- As a cleaver's lid rises, this part pushes the blade carriage back to its latch.
- Datum, mm: hinge axis, lid shut; x forward, z up.
- It turns 47° with the clamp arm, whose flat underside is at z 5.5 from x 4.3 forward, with an M2 thread at x 17.
- A 4 mm shaft passes through, but the arm alone must locate the part.
- Room along the shaft: 4.0. Round the shaft: radius 6.4. Floor: z −24. Wall behind, below z −5: x −4.
- The carriage has an upright face from z −13 to −23. It stands at x 1.3 with the lid shut, may spring back to x 0.8, and must reach x 15.8 with the lid fully open.
- Push: 1.5 N, once per cut, dry.
- Quantity: 20,000 a year.

Everything this lever does lies in one plane, so it can be one thickness throughout. That suits pressing and sintering: stainless powder, 3.5 mm thick, with the shaft's bore formed in the press. Only the cross hole for the screw is drilled.

- The tail is 21 mm long with a 1.75 mm round tip. It leans 5° back when shut, so it reaches 42° forward when open: 21 × sin 42° + 1.75 = 15.8 mm.
- Shut, the tail's front is at about x −0.1 at the tip and x 0.3 at the top of the carriage's face, clear of it even at x 0.8. Its back is at x −3.6, 0.4 mm clear of the wall behind.
- The tail's front edge lies 0.3 mm behind the tip's curve, so the round tip does the pushing.
- A flat bar along the top seats on the arm and takes the M2 screw.
- The bore is 4.4 mm, so the shaft does not fight the seat.
- The ring round it has a 6 mm radius, inside the room given.

The model, in CadQuery:

```python
"""Return lever, lid shut. The hinge axis is at x 0, z 27.5, so z here is 27.5 more than in the brief."""

import math
import cadquery as cq

HINGE_Z = 27.5
SHAFT_D = 4
LID_Z = 33
LEVER_Y, RING_R, LEVER_SCREW_X, LEVER_Z = (1.2, 4.7), 6, 17, 29.5
TAIL_L, TAIL_R, TAIL_BACK = 21, 1.75, 5  # shut, it stands clear of the carriage even when that springs back

LEVER_BORE = SHAFT_D + 0.4  # clear of the shaft: the lever sits on the clamp arm
LEVER_T = LEVER_Y[1] - LEVER_Y[0]


def lever_blank():
    # the tail that cocks the carriage
    tail = (
        cq.Workplane("XZ", origin=(0, LEVER_Y[0], HINGE_Z))
        .circle(RING_R)
        .extrude(-LEVER_T)
        .polyline([(-3.2, 0), (-TAIL_R, -TAIL_L), (TAIL_R - 0.3, -TAIL_L), (TAIL_R - 0.3, 0)])
        .close()
        .extrude(-LEVER_T)
        .moveTo(0, -TAIL_L)
        .circle(TAIL_R)
        .extrude(-LEVER_T)
        .rotate((0, 0, HINGE_Z), (0, 1, HINGE_Z), TAIL_BACK)
    )
    arm = (
        cq.Workplane("XZ", origin=(0, LEVER_Y[0], LEVER_Z))
        .rect(19.5, LID_Z - LEVER_Z, centered=False)
        .extrude(-LEVER_T)
        .edges("|Y and >X")
        .fillet(0.5)
    )
    # the corners where the tail and the underside of the arm meet the ring
    return (
        tail.union(arm)
        .edges("|Y")
        .filter(
            lambda e: abs(math.hypot(e.Center().x, e.Center().z - HINGE_Z) - RING_R) < 0.01
            and e.Center().z < 31
            and abs(e.Center().z - HINGE_Z) > 1
        )
        .fillet(1)
    )


bore = cq.Workplane("XZ", origin=(0, LEVER_Y[0], HINGE_Z)).circle(LEVER_BORE / 2).extrude(-5)
screw_hole = (
    cq.Workplane("XY", origin=(LEVER_SCREW_X, sum(LEVER_Y) / 2, LEVER_Z))
    .circle(2.2 / 2)
    .extrude(5)
)

result = lever_blank().cut(bore).cut(screw_hole)
```
